- Upper wall of a closed box boom on a demolition robot.
- Datum: elbow pivot; x along the boom, y up, mm.
- It is welded between two side plates, 10 thick, whose inner faces are 80 apart.
- Their upper edges lie at y 50 up to x 755, fall to y 38 at x 1,010, then run level to x 1,107.
- End plates stand inside the box and meet this part's underside: at x 130 to 142 up to y 36, and at x 1,040 to 1,052 up to y 24.
- The lower wall's outer face is at y −38.
- Loads: up to 10 kN m bending near x 604 when the outer cylinder stalls; 3.6 kN m twist from slewing against an obstacle.
- Shock, grit and rain. 100 a year.

Twist decides that this wall must be continuous: a seam across it would be a weak spot in the shear that runs round the box. So one strip covers the whole length, from x 86 to 1,095.

It is 10 mm S355, 80 mm wide. Two bends of 2.7°, at x 755 and 1,010, follow the sides. Their inner radius of 25 mm, 2.5 times the thickness, is gentle for this steel.

The strip's top lies 4 mm below the side plates' edges. That step gives the long seams a land, so the welder needs no edge preparation.

At the slim end, twist gives 3.6 × 10⁶ / (2 × 5,580 × 10) = 32 MPa of shear. At x 604, bending gives 10 × 10⁶ × 42 / 3.49 × 10⁶ = 120 MPa at the top face. Both leave S355 room for shock.

The part in CadQuery (millimetres):

```python
"""Second boom top."""

import math
import cadquery as cq

TUBE_L = 98
SIDE_PLAY = 1
FORK = TUBE_L / 2 + SIDE_PLAY
BOOM2_T = 10
BOOM2_R = 25
BOOM2_IN = FORK - BOOM2_T
BOOM2_TOP = [(1095, 34), (1010, 34), (755, 46), (86, 46)]


def polar(r, degrees, at=(0, 0)):
    return at[0] + r * math.cos(math.radians(degrees)), at[1] + r * math.sin(math.radians(degrees))


def bearing(a, b):
    return math.degrees(math.atan2(b[1] - a[1], b[0] - a[0]))


path = BOOM2_TOP
width = 2 * BOOM2_IN
t = BOOM2_T
r = BOOM2_R

start, low, high, end = path
way = bearing(low, high)
half_turn = math.radians((180 - way) / 2)

# Where the bends begin and end on the upper side: inner radius at low, outer radius at high
back_low = r * math.tan(half_turn)
back_high = (r + t) * math.tan(half_turn)
a = (low[0] + back_low, low[1])
b = polar(back_low, way, low)
c = polar(-back_high, way, high)
d = (high[0] - back_high, high[1])

result = (
    cq.Workplane("XY")
    .moveTo(*start)
    .lineTo(*a)
    .tangentArcPoint(b, relative=False)
    .lineTo(*c)
    .tangentArcPoint(d, relative=False)
    .lineTo(*end)
    .lineTo(end[0], end[1] - t)
    .lineTo(d[0], d[1] - t)
    .tangentArcPoint(polar(t, way + 90, c), relative=False)
    .lineTo(*polar(t, way + 90, b))
    .tangentArcPoint((a[0], a[1] - t), relative=False)
    .lineTo(start[0], start[1] - t)
    .close()
    .extrude(width / 2, both=True)
)
```
